Behind the head of a benchtop crimping press, a shaft with its locknut and sensor flag turns in a bay between two upright side plates, and fingers must be kept out of it from above. The plates' level top edges run from x 88 (89.5 before y 82) to 100 mm on either side of the ram's axis and have M4 threads at x ±94, y 92 and 180, with y counted rearward from the same axis; a control box ends at y 55, and an upright plate that stands higher than the edges begins at y 195. A sensor's lead comes up at x -76, y 146, in a grommet made for an 8 mm hole. The cover carries no working load, is used indoors, and is needed 600 times a year.

This cover has to close an opening that already has a level ledge along both sides. A flat sheet is enough, so nothing is bent: it is laser-cut from 1.2 mm DC01 and powder-coated.

It is 200 mm wide, out to the outer faces of the side plates, and rests at least 10.5 mm on each of them. From front to back it measures 139 mm, which leaves 0.5 mm to the control box and 0.5 to the upright plate. That takes up the coat and small errors in the frame, and no finger gets through.

Four 4.5 mm holes give the M4 screws some play. The grommet's hole is 8 mm, and the corners are rounded 4 mm.

CAD program (build123d, mm):

```python
"""Top guard. Lies on the side plates, from the control box to the torque plate"""

from build123d import *

CLEAR = {3: 3.4, 4: 4.5, 5: 5.5, 6: 6.6, 8: 9, 10: 11}
FRAME_W, SIDE_T = 200, 12
OUTER = FRAME_W / 2
SIDE_X = OUTER - SIDE_T / 2
FRAME_BACK = 195
SHEET_T, SHEET_CORNER = 1.2, 4
BOX_BACK = 55
GUARD_GAP = 0.5
TOP_GUARD_Y, TOP_GUARD_SCREWS = (BOX_BACK + GUARD_GAP, FRAME_BACK - GUARD_GAP), [(s * SIDE_X, y) for s in (-1, 1) for y in (92, 180)]
GROMMET_AT, GROMMET_HOLE = (-76, 146), 8  # for the sensor's lead
X, Y, Z = (1, 0, 0), (0, 1, 0), (0, 0, 1)
CUT = Mode.SUBTRACT


def both(half, middle=0):
    return middle - half, middle + half


def pad(sketch, axis, span, mode=Mode.ADD):
    """Extrudes a sketch over a span of an axis."""
    plane = {X: Plane.YZ.offset(min(span)), Y: Plane.XZ.offset(-min(span)), Z: Plane.XY.offset(min(span))}[axis]
    extrude(plane * sketch, abs(span[1] - span[0]), dir=axis, mode=mode)


def circles(d, places=((0, 0),)):
    with BuildSketch() as sketch:
        with Locations(*places):
            Circle(d / 2)
    return sketch.sketch


def block(xs, ys, zs, mode=Mode.ADD):
    with Locations((sum(xs) / 2, sum(ys) / 2, sum(zs) / 2)):
        Box(abs(xs[1] - xs[0]), abs(ys[1] - ys[0]), abs(zs[1] - zs[0]), mode=mode)


def drill(d, axis, span, places=((0, 0),)):
    pad(circles(d, places), axis, span, CUT)


through = (0, SHEET_T)
with BuildPart() as guard:
    block(both(OUTER), TOP_GUARD_Y, through)
    fillet(guard.edges().filter_by(Axis.Z), SHEET_CORNER)
    drill(CLEAR[4], Z, through, TOP_GUARD_SCREWS)
    drill(GROMMET_HOLE, Z, through, [GROMMET_AT])

result = guard.part
```
